A camera mast rises 400 mm as one aluminium box tube slides inside another. Please design the guide block for the inner tube's foot, one on each of its four faces.

The inner tube is 120 × 100 outside with a 6 mm wall. The outer one is 152 × 132 inside, so the space on every side is 16 mm. Both are extrusions and vary by some tenths; packing of about 0.8 mm goes behind the block to take that up. M4 threads are ready in each face, 18 mm either side of its middle, for M4 × 16 cap screws.

A push on the raised mast's head loads one block with 400 N. It slides at 20 mm/s, without grease, and some water gets in. Keep it under 60 mm high, so that it stays well below the upper guides. That makes 480 a year.

Acetal slides on aluminium without grease and hardly swells in water. The block is a plain cuboid, so it is sawn from bar and only drilled on the mill; a mould would gain nothing.

Thickness follows from the space: 16 mm, less 0.8 of packing and 0.2 of play, gives 15. It is 60 mm wide, so one block fits both the 120 and the 100 mm faces, and 30 mm high. With 400 N on 60 × 30 mm the pressure is about 0.2 MPa, very little for acetal.

Two 4.5 mm holes, 36 apart, match the threads. They are counterbored 8 mm wide and 6 deep, so the 4 mm screw heads lie 2 mm below the sliding face and cannot scratch the outer tube until the block has worn that far. The 9 mm left under each head lets an M4 × 16 reach through the packing and about 6 mm into the tube's wall.

The model, in build123d:

```python
"""Mast slider. One of the four pads round the tube's foot."""

from build123d import *

CLEAR = {3: 3.4, 4: 4.5, 5: 5.5, 6: 6.6, 8: 9, 10: 11, 12: 13.5, 16: 17.5}  # ISO 273 clearance holes
GUIDE_PAD = (60, 30, 15)
GUIDE_SCREWS = [(18, 0), (-18, 0)]
GUIDE_SINK = 6


def drill(plane, points, diameter, depth):
    """Holes into the active part, from plane against its normal."""
    with Locations(*[plane.location * Pos(*p) for p in points]):
        Cylinder(diameter / 2, depth, align=(Align.CENTER, Align.CENTER, Align.MAX), mode=Mode.SUBTRACT)


def top(z):
    return Plane.XY.offset(z)


def guide_pad(thickness, hole):
    with BuildPart(mode=Mode.PRIVATE) as pad:
        Box(*GUIDE_PAD[:2], thickness, align=(Align.CENTER, Align.CENTER, Align.MIN))
        drill(top(thickness), GUIDE_SCREWS, hole, thickness)
    return pad.part


with BuildPart() as slider:
    add(guide_pad(GUIDE_PAD[2], CLEAR[4]))
    drill(top(GUIDE_PAD[2]), GUIDE_SCREWS, 8, GUIDE_SINK)

result = slider.part
```
